- Earthed ring, buried in the resin of a 24 kV bushing. It keeps the electric field out of the narrow gas gap where the bushing passes the tank's wall.
- All places count from the wall's outer face, outwards positive. The wall reaches from -2.5 to 0 and has a hole of 62 mm.
- The bushing's neck is 60 mm across. Inside it is a conical socket for a plug, 36 mm wide at +11 and narrower further in.
- A live shield, 46 mm across, ends inside the resin at -19.
- A 3 mm pin at +6 leads radially out to earth. It carries about 50 microamperes.
- Impulse voltage between shield and ring: 125 kV.
- The resin is cast round the ring under pressure.
- Quantity: 3,000 a year.

What matters here is position and smooth edges; current and force are negligible. Brass takes solder, so the earthing pin can be soldered in. I start from tube, which leaves little to cut away.

The ring runs from -6 to +11. It thus reaches 3.5 mm past the wall's inner face, and the gas in the hole has earth on both sides. Towards the live shield 13 mm of resin remain, or 125/13 = 9.6 kV/mm on average.

The field gathers at the rims. The wall is 2 mm thick and every edge has a radius of 0.9 mm, so each rim is almost a half round.

With a bore of 50 mm and an outside of 54 mm, the ring has about 7 mm of resin towards the plug and 3 mm towards the neck's surface. One 3 mm hole at +6 takes the pin and leaves 3.5 mm of metal to the nearer rim.

The part in CadQuery (millimetres):

```python
"""Extension screen. Earthed ring in the resin. It reaches past the tank's wall, so that the gas in the wall's hole is free of field."""

import cadquery as cq

FLANGE_T = 12
EXTENSION_SCREEN = (50, 54, -6, 11)  # bore, outside, from, to

bore, outside, start, end = EXTENSION_SCREEN

ring = (
    cq.Workplane("XY", origin=(0, 0, start))
    .circle(outside / 2)
    .circle(bore / 2)
    .extrude(end - start)
    .edges("%CIRCLE")
    .fillet(0.9)
)
hole = cq.Workplane("YZ").center(0, FLANGE_T / 2).circle(3 / 2).extrude(outside)

result = ring.cut(hole)
```
